Thirty-two of these a year hold fuel tanks out from the spine of a spacecraft rack. From the datum, the shoulder of the inner fitting, to the shoulder of the outer one is 507 mm. The inner fitting has a plug 42.6 mm across and 56 mm long, and a sleeve with a 50.4 mm bore goes round the outside there for 58 mm. The outer fitting's plug is also 42.6 mm, and 35 mm long. Near each plug's tip a contact spring, 43.2 mm across, must touch bare metal to earth the joint. A tank pushes sideways with 700 N, 525 mm from the datum, and may shift by no more than 6 mm. A long key must pass through the middle to tighten a screw.

The sleeve asks for 50 mm outside, and the key asks for a tube. Stock aluminium 6061-T6 tube with a 4 mm wall is sawn to 507 mm and bored at each end; carbon would be lighter, but would need extra care to earth.

Taken as a cantilever, the tube bends 700 x 525³ / (3 x 69,000 x 154,000) = 3.2 mm, about half of what is allowed.

Each end is bored to 42.8 mm for 58 mm. That makes the 42 mm raw bore true and leaves 0.1 mm of glue round the plugs. The contact springs press 0.2 mm into the same seats, which stay unpainted. The bored wall is 3.6 mm thick. It is most stressed just beyond the inner plug, where 328 N·m over 5,680 mm³ gives 58 MPa.

Both ends are alike, so the tube can't be fitted the wrong way round.

CAD program (CadQuery, mm):

```python
"""Spoke. Origin in the middle of its length, z away from the spine; the brief's datum is the end at z = -253.5. SPOKE_FROM and SPOKE_TO count from the spine's axis."""

import cadquery as cq

SPOKE_D, SPOKE_WALL = 50, 4
SPOKE_FROM, SPOKE_TO = 105, 612
SPOKE_SEAT_D, SPOKE_SEAT = 42.8, 58  # bored in each end

SPOKE_HALF = (SPOKE_TO - SPOKE_FROM) / 2

result = (
    cq.Workplane("XY", origin=(0, 0, -SPOKE_HALF))
    .circle(SPOKE_D / 2)
    .circle(SPOKE_D / 2 - SPOKE_WALL)
    .extrude(2 * SPOKE_HALF)
    .faces(">Z").workplane().hole(SPOKE_SEAT_D, SPOKE_SEAT)
    .faces("<Z").workplane().hole(SPOKE_SEAT_D, SPOKE_SEAT)
    .faces("<Z or >Z").edges(cq.selectors.RadiusNthSelector(0)).chamfer(0.5)
)
```
